Lower deck of a folding six-arm camera drone, 1,000 a year. Datum: hub centre, nose toward −y, mm.

- Six hinge brackets, every 60° from +x. Pivots at radius 136 (0°, 180°) and 173 (diagonals), 3.5 above the deck. Each bracket has M2.5 screws 11.5 and 46 inboard of its pivot and 2 mm dowels 42.3 inboard, all 18.5 either side of its line.
- M2.5 posts: (±49, ±14.5), (±15, −161), (0, 150), and at radius 115 on the diagonals.
- Legs below: M2.5 at (±77, ±17), 3 mm pips at (±82, ±9). The screws of the posts at (±49, ±14.5) and the inner screws of the 0° and 180° brackets hold the legs' flanges too.
- Payload hangers: M2.5 at x ±68.5 and ±86.5, y ±29 and ±126. Tray: M2.5 at (±25.5, −52).
- Diagonal arms fold down against the deck's edge, 6 inboard of their pivots.
- Each bracket pulls outward with 300 N; each leg lands with 60 N.
- Mast: 13 mm hole at (0, 133). Buyer's gear: 2.5 mm holes at (±37, −151), (±22, 127), (±34, 127), (±36, 79) and (±46, 81).
- Leads must pass through. Mass is critical.

The deck is a flat tie with many holes, so it is routed from 1.6 mm glass-epoxy laminate: no tool to pay for, and every hole is drilled in one setting.

The outline follows the brackets. Each gets a lobe 47 mm wide, whose edge lies 6 mm inboard of the pivot and serves as the diagonal arms' stop. Across a lobe, less two screw holes, 300 N gives 300 / (41.2 × 1.6) = 4.6 MPa. Pull is therefore no problem; bending under the legs is the harder case and wants a landing test.

Screw holes are 2.9 mm. Dowel holes are 2.1 mm and pip holes 3.1 mm, because these locate the brackets and legs while the screws only clamp. Six 19 mm holes pass leads. Windows and slanted slots between the fixings take out mass, and their corners are rounded for the cutter.

The part in CadQuery (millimetres):

```python
"""Bottom plate."""

import math
import cadquery as cq

SCREW_CLEAR = 2.9
PIN_CLEAR = 2.1
PLATE_T = 1.6
SIDE_PIVOT_R, CORNER_PIVOT_R = 136, 173
STATIONS = {"right": 0, "rear right": 60, "rear left": 120, "left": 180, "front left": 240, "front right": 300}
SIDE_STATIONS = ["right", "left"]
CORNER_STATIONS = [s for s in STATIONS if s not in SIDE_STATIONS]
CORNER_POST_R = 115
MID_POST, NOSE_POST, TAIL_POST = (49, 14.5), (15, -161), (0, 150)
LOBE_HALF = 23.5
DECK_EDGE = -6
WIRE_HOLE_D, WIRE_HOLES = 19, [(51, 64), (51, -62), (62, 0)]
MAST_HOLE_D, MAST_Y = 13, 133
GEAR_HOLE_D = 2.5
GEAR_HOLES = [(23, -151), (37, -151), (22, 127), (34, 127), (36, 79), (46, 81)]
TRIANGLE_WINDOW = [(24, 49, 2), (0, 75, 4)]
DIAMOND_WINDOW = [(0, 87, 3), (9, 76, 3), (36, 99, 3), (9, 124, 3), (0, 113, 3)]
SIDE_WINDOW = [(30.5, 7, 4), (38, 7, 4), (48, 27, 6), (44, 35, 4), (30.5, 35, 5)]
ISLAND_SLOT = [(4, 30, 1.5), (17.5, 30, 1), (17.5, 4, 2), (23, 4, 2), (23, 35, 2), (4, 35, 1.5)]
STRAP_SLOT = [(4, -50, 2), (4, -56, 2), (10, -58, 2), (10, -76, 2), (18, -76, 2), (18, -50, 3)]
NOSE_SLOT = [(37, -122, 2), (26, -143, 3), (4, -151, 2), (4, -157, 2), (30, -151, 3), (43, -124, 2)]
LOUVRE_X, LOUVRE_Y, LOUVRE_PITCH, LOUVRE_H, LOUVRE_ANGLE = 4, -83, 15, 9, 35
LOUVRE_ENDS = (36, 29, 22, 14)
TOP_LOUVRE = [(22, -82, 2), (44, -105, 2), (48, -99, 2), (27, -78, 2)]
TRAY_EAR = (25.5, -52)
CHEEK_T = 5
CHEEK_SPAN = 32
CHEEK_SCREWS_X = (-11.5, -46)
CHEEK_SCREW_Y = (CHEEK_SPAN + CHEEK_T) / 2
FOOT_PIN_X = -42.3
FLANGE_BOLT = (77, 17)
FLANGE_PIP = (82, 9)
PIP_D = 3
RAIL_X, HANGERS_Y = 77.5, (29, 126)
HANGER_PITCH = 18


def outline(corners):
    """A polygon of (x, y) or (x, y, radius) corners."""
    if sum(a[0] * b[1] - a[1] * b[0] for a, b in zip(corners, corners[1:] + corners[:1])) < 0:
        corners = corners[::-1]
    face = cq.Face.makeFromWires(cq.Wire.makePolygon([cq.Vector(*c[:2]) for c in corners], close=True))
    for x, y, *own in corners:
        if own:
            corner = min(face.Vertices(), key=lambda v: math.dist(v.toTuple(), (x, y, 0)))
            face = face.fillet2D(own[0], [corner])
    return face.outerWire()


def flip_x(corners):
    return [(-x, *rest) for x, *rest in corners]


def flip_y(corners):
    return [(x, -y, *rest) for x, y, *rest in corners]


def whole_x(half):
    return half + flip_x([c for c in half if c[0]])[::-1]


def pairs(points):
    return [(side * x, y) for x, y in points for side in (1, -1)]


def fours(points):
    return pairs(points + flip_y(points))


def pivot_radius(station):
    return SIDE_PIVOT_R if station in SIDE_STATIONS else CORNER_PIVOT_R


def on_plate(station, x, y):
    """A point of a hinge bracket, in the plate's coordinates."""
    turn, r = math.radians(STATIONS[station]), pivot_radius(station) + x
    return r * math.cos(turn) - y * math.sin(turn), r * math.sin(turn) + y * math.cos(turn)


CHEEK_SCREWS = [on_plate(s, x, side * CHEEK_SCREW_Y) for s in STATIONS for x in CHEEK_SCREWS_X for side in (1, -1)]
FREE_POSTS = [on_plate(s, CORNER_POST_R - CORNER_PIVOT_R, 0) for s in CORNER_STATIONS] + [TAIL_POST]
POSTS = FREE_POSTS + fours([MID_POST]) + pairs([NOSE_POST])
HANGER_SPOTS = [spot for y in HANGERS_Y for spot in fours([(RAIL_X, y)])]
HANGER_SCREWS = [(x + side * HANGER_PITCH / 2, y) for x, y in HANGER_SPOTS for side in (1, -1)]
FOOT_PINS = [on_plate(s, FOOT_PIN_X, side * CHEEK_SCREW_Y) for s in STATIONS for side in (-1, 1)]


def plate_outline(edge):
    lobe = lambda station, side: (*on_plate(station, edge, side * LOBE_HALF), 2)
    return outline(whole_x([(0, 157, 40), (40, 142.5, 25), lobe("rear right", 1), lobe("rear right", -1), (102, 106, 10), (76, 54, 20), lobe("right", 1),
                            lobe("right", -1), (76, -52, 20), (102, -106, 10), lobe("front right", 1), lobe("front right", -1), (51, -148, 5), (19, -170, 55)]))


def cut_shared_windows(plate):
    """The windows, and the holes for leads, mast, gear, bracket screws and posts."""
    sides = [SIDE_WINDOW, flip_y(SIDE_WINDOW)]
    windows = [whole_x(TRIANGLE_WINDOW), DIAMOND_WINDOW + flip_x(DIAMOND_WINDOW[1:-1])[::-1], *sides, *map(flip_x, sides)]
    return (
        plate.newObject([outline(corners) for corners in windows]).toPending().cutBlind(PLATE_T)
        .pushPoints(pairs(WIRE_HOLES)).circle(WIRE_HOLE_D / 2).cutBlind(PLATE_T)
        .pushPoints([(0, MAST_Y)]).circle(MAST_HOLE_D / 2).cutBlind(PLATE_T)
        .pushPoints(pairs(GEAR_HOLES)).circle(GEAR_HOLE_D / 2).cutBlind(PLATE_T)
        .pushPoints(CHEEK_SCREWS + POSTS).circle(SCREW_CLEAR / 2).cutBlind(PLATE_T)
    )


fall = math.tan(math.radians(LOUVRE_ANGLE))
slots = [ISLAND_SLOT, flip_y(ISLAND_SLOT), STRAP_SLOT, NOSE_SLOT, TOP_LOUVRE]
for k, end in enumerate(LOUVRE_ENDS):
    y, drop = LOUVRE_Y - k * LOUVRE_PITCH, (end - LOUVRE_X) * fall
    slots.append([(LOUVRE_X, y, 1.5), (LOUVRE_X, y - LOUVRE_H, 1.5), (end - LOUVRE_H / 2, y - drop - LOUVRE_H * (1 - fall / 2), 1.5), (end, y - drop, 1.5)])

plate = cq.Workplane("XY").newObject([plate_outline(DECK_EDGE)]).toPending().extrude(PLATE_T)
plate = cut_shared_windows(plate)
plate = (
    plate.newObject([outline(corners) for corners in slots + [flip_x(s) for s in slots]]).toPending().cutBlind(PLATE_T)
    .pushPoints(HANGER_SCREWS + fours([FLANGE_BOLT]) + pairs([TRAY_EAR])).circle(SCREW_CLEAR / 2).cutBlind(PLATE_T)
    .pushPoints(FOOT_PINS).circle(PIN_CLEAR / 2).cutBlind(PLATE_T)
    .pushPoints(fours([FLANGE_PIP])).circle(PIP_D / 2 + 0.05).cutBlind(PLATE_T)
)

result = plate
```
